This is one half of a toy wheel's hub. Two identical halves are joined back to back on the wheel's middle plane, which is the datum together with the axis.

- **Axle:** a plain 4 mm steel rod that stands still. What keeps the wheel on it stands 4.4 mm to either side of the middle plane.
- **Tyre:** rubber, with a seat of 33.6 mm that should be stretched by 0.4 mm. Its bead is 4.4 mm wide, centred on the middle plane, and narrows inward from a radius of 16 mm to under 1 mm at its inner edge, at 14.8 mm. The hub must grip it from both sides.

One wheel carries up to 10 N. The wheel runs dry, in sand, and the hub is painted. The toy is tight on weight. Four halves go into each toy, so we need 200,000 a year.

A disc drawn from 0.6 mm DC01 gives the hub its width without the weight of solid metal.

From the axis outward the sheet makes three steps. The boss stands 4.0 mm from the middle plane, which leaves 0.4 mm of end play on each side. Its 4.3 mm bore runs on the 4 mm rod with room for paint and sand, and the two bosses of a hub, 8 mm apart over their faces, keep the wheel from wobbling. The web lies on the middle plane, so two discs meet flat there and can be welded. The rim, 34 mm across, stands out again with its inner face at 2.2 mm; a pair leaves the 4.4 mm groove that the bead needs.

The walls between the steps slope and the bends are round, so the disc draws without tearing. Three 3.6 mm holes go through the web. They and the bore are pierced after drawing.

The model, in OpenSCAD:

```openscad
// Hub disc.

$fn = 96;

HUB_T = 0.6;
AXLE = 4;
BORE_PLAY = 0.3;
BEARING = AXLE + BORE_PLAY;
HUB_D = 34;
BOSS_H = 4;
RIM_H = 2.8;
HUB_HOLE = 3.6;
HUB_HOLE_R = 11.3;
HUB_HOLES = 3;
eps = 0.01;

function heading(from, to) = atan2(to.y - from.y, to.x - from.x);
function left(angle) = [-sin(angle), cos(angle)];
function reverse(list) = [for (i = [len(list) - 1 : -1 : 0]) list[i]];

// Straight lines left of the points, with an arc at each corner.
function curve(points, radius, offset) = [
    points[0] + [0, offset],
    for (i = [1 : len(points) - 2])
        let (
            a = heading(points[i - 1], points[i]),
            turn = heading(points[i], points[i + 1]) - a,
            r = sign(turn) * radius,
            setback = radius * tan(abs(turn) / 2),
            centre = points[i] - setback * [cos(a), sin(a)] + r * left(a),
            steps = ceil($fn * abs(turn) / 360)
        )
        for (k = [0 : steps])
            centre + (offset - r) * left(a + turn * k / steps),
    points[len(points) - 1] + [0, offset]
];

// The section of a sheet that is bent along this centre line, with level ends.
module folded(points, t, radius) {
    polygon(concat(
        curve(points, radius, t / 2),
        reverse(curve(points, radius, -t / 2))
    ));
}

// Centre line of boss, web and rim.
function hub_section(bore) =
    let (
        boss = BOSS_H - HUB_T / 2,
        web = HUB_T / 2,
        rim = RIM_H - HUB_T / 2
    )
    [[bore / 2, boss], [7.4, boss], [8.6, web], [14.2, web], [15.2, rim], [HUB_D / 2, rim]];

bore = BEARING;
radius = 1.2;

module disc() {
    rotate_extrude()
        folded(hub_section(bore), t = HUB_T, radius = radius);
}

module holes() {
    for (i = [0 : HUB_HOLES - 1])
        rotate([0, 0, i * 360 / HUB_HOLES])
            translate([HUB_HOLE_R, 0, -eps])
                cylinder(d = HUB_HOLE, h = BOSS_H + 2 * eps);
}

difference() {
    disc();
    holes();
}
```
